- Closes the room in a drive housing where a small sensor reads a disc; it comes off to reach the sensor's plug.
- Datum: x from the drive shaft's axis, z from the mounting plane, y from the table's middle (mm).
- Housing's side face: y 50.5, from x −47.5 to 29.3, top at z 65.5; a lid's edge carries the rear on to x 30.8.
- Opening: x −34.5 to 23, top at z 57.5, corner radius 6.5. A separate plate closes it below z 28.7.
- M3 threads in the housing at x −41.5 and 26, z 38.
- Parts inside reach y 47.5.
- A sheet side cover passes outside, inner face at y 58.5, inner bend radius 1.5. Its lip rests at z 65.5 and needs an M3 thread at x −37.5, y 54.
- No load beyond the lip's screw; dry room.
- 300 needed yearly.

A sheet lid would close the opening but could not hold the side cover's screw. The space between housing and side cover is 8 mm, so the cover is an 8 mm thick piece milled from 6061-T6 plate, and the M3 thread goes straight down into its top edge. The thread's centre is 3.5 mm from the inner face, which leaves 2 mm of metal beside it.

A pilot 1 mm high on the back enters the opening with 0.2 mm of play at the sides and top. It places the cover before the screws go in, and stays 2 mm clear of the parts inside. The lower edge is at z 29, 0.3 mm above the plate below.

Both screw heads are sunk in counterbores. The outer top edge has a 1.5 mm chamfer for the side cover's bend.

The part in FreeCAD (millimetres):

```python
"""Sensor cover."""

import math
import FreeCAD as App
import Part
from FreeCAD import Vector

PITCH = {2: 0.4, 3: 0.5, 4: 0.7, 5: 0.8}  # ISO metric coarse threads
TAP_DRILL = {3: 2.5, 4: 3.3, 5: 4.2}
CLEAR = {3: 3.4, 4: 4.5, 5: 5.5}
COUNTERBORE = {3: (6.5, 3.4), 4: (8, 4.4), 5: (9.5, 5.4)}  # across and deep, for ISO 4762 heads
RUN_OUT = 2  # pitches drilled past a blind thread
DRILL_POINT = 140
SHEET, BEND_R = 1.5, 1.5
LENGTH = 900
WIDTH = 120
BODY_Y = WIDTH / 2 - SHEET  # the faces that the side covers lie on
END_H, END_Z0 = 65, 0.5  # the end pieces stand clear of the mounting plane
END_Z1 = END_Z0 + END_H
SHAFT_X = LENGTH - END_H / 2
PLATE_T, BED_L = 10, 810
HOUSING_X = PLATE_T + BED_L
COVER_L = 835
TOP_SCREW_XS = (5, COVER_L - 5)
LIP_SCREW_Y = 54
TOP_SCREW_DEEP = 9.5
FRONT, REAR = HOUSING_X - SHAFT_X, LENGTH - SHAFT_X - 1.7  # the lid's screw heads stay within the table's length
HOUSING_FAR_Y, SEAM = 50.5, 1
POCKET_R = 6.5
ROOM_X = (-34.5, 23)
ROOM_Z = (5, 57.5)
SENSOR_COVER_Z = 29
COVER_SCREWS = [(x, 38) for x in (-41.5, 26)]
COVER_PILOT_H, COVER_PILOT_PLAY, COVER_PILOT_Z = 1, 0.2, 31
UP = Vector(0, 0, 1)
FAR = Vector(0, 1, 0)
DOWN = Vector(0, 0, -1)


def facing(point, out):
    """A place whose z axis points along out."""
    return App.Placement(point, App.Rotation(UP, out))


def point_of(d):
    return d / 2 / math.tan(math.radians(DRILL_POINT / 2))


def drill_depth(size, deep):
    return deep + RUN_OUT * PITCH[size]


def tapped_hole(size, deep):
    core, floor = TAP_DRILL[size], drill_depth(size, deep)
    thread = Part.makeCylinder(size / 2, deep, Vector(0, 0, 0), DOWN)
    drill = Part.makeCylinder(core / 2, floor, Vector(0, 0, 0), DOWN)
    tip = Part.makeCone(core / 2, 0, point_of(core), Vector(0, 0, -floor), DOWN)
    return thread.multiFuse([drill, tip]).removeSplitter()


def counterbored_hole(size, deep):
    across, sunk = COUNTERBORE[size]
    head = Part.makeCylinder(across / 2, sunk, Vector(0, 0, 0), DOWN)
    shank = Part.makeCylinder(CLEAR[size] / 2, deep, Vector(0, 0, 0), DOWN)
    return head.fuse(shank).removeSplitter()


def sink(body, hole, out, points):
    """Cuts a hole at each point, in a face that looks along out."""
    for point in points:
        body = body.cut(hole.transformed(facing(point, out).toMatrix()))
    return body


def pilot_sizes():
    """The sensor cover's pilot in the sensor room: x, z and corner radius."""
    play = COVER_PILOT_PLAY
    return (ROOM_X[0] + play, ROOM_X[1] - play), (COVER_PILOT_Z, ROOM_Z[1] - play), POCKET_R


section = Part.Face(Part.makePolygon([
    Vector(FRONT, HOUSING_FAR_Y, SENSOR_COVER_Z),
    Vector(FRONT, BODY_Y, SENSOR_COVER_Z),
    Vector(FRONT, BODY_Y, END_Z1 - BEND_R),
    Vector(FRONT, BODY_Y - BEND_R, END_Z1),
    Vector(FRONT, HOUSING_FAR_Y + SEAM, END_Z1),
    Vector(FRONT, HOUSING_FAR_Y, END_Z1 - SEAM),
    Vector(FRONT, HOUSING_FAR_Y, SENSOR_COVER_Z),
]))
cover = section.extrude(Vector(REAR - FRONT, 0, 0))

(x0, x1), (z0, z1), r = pilot_sizes()
pilot = Part.makeBox(x1 - x0, COVER_PILOT_H, z1 - z0, Vector(x0, HOUSING_FAR_Y - COVER_PILOT_H, z0))
pilot = pilot.makeFillet(r, [e for e in pilot.Edges if e.BoundBox.YLength > COVER_PILOT_H / 2])
cover = cover.fuse(pilot).removeSplitter()

cover = sink(cover, counterbored_hole(3, BODY_Y - HOUSING_FAR_Y), FAR, [Vector(x, BODY_Y, z) for x, z in COVER_SCREWS])
cover = sink(cover, tapped_hole(3, TOP_SCREW_DEEP), UP, [Vector(TOP_SCREW_XS[1] - SHAFT_X, LIP_SCREW_Y, END_Z1)])

result = cover
Part.show(result)
```
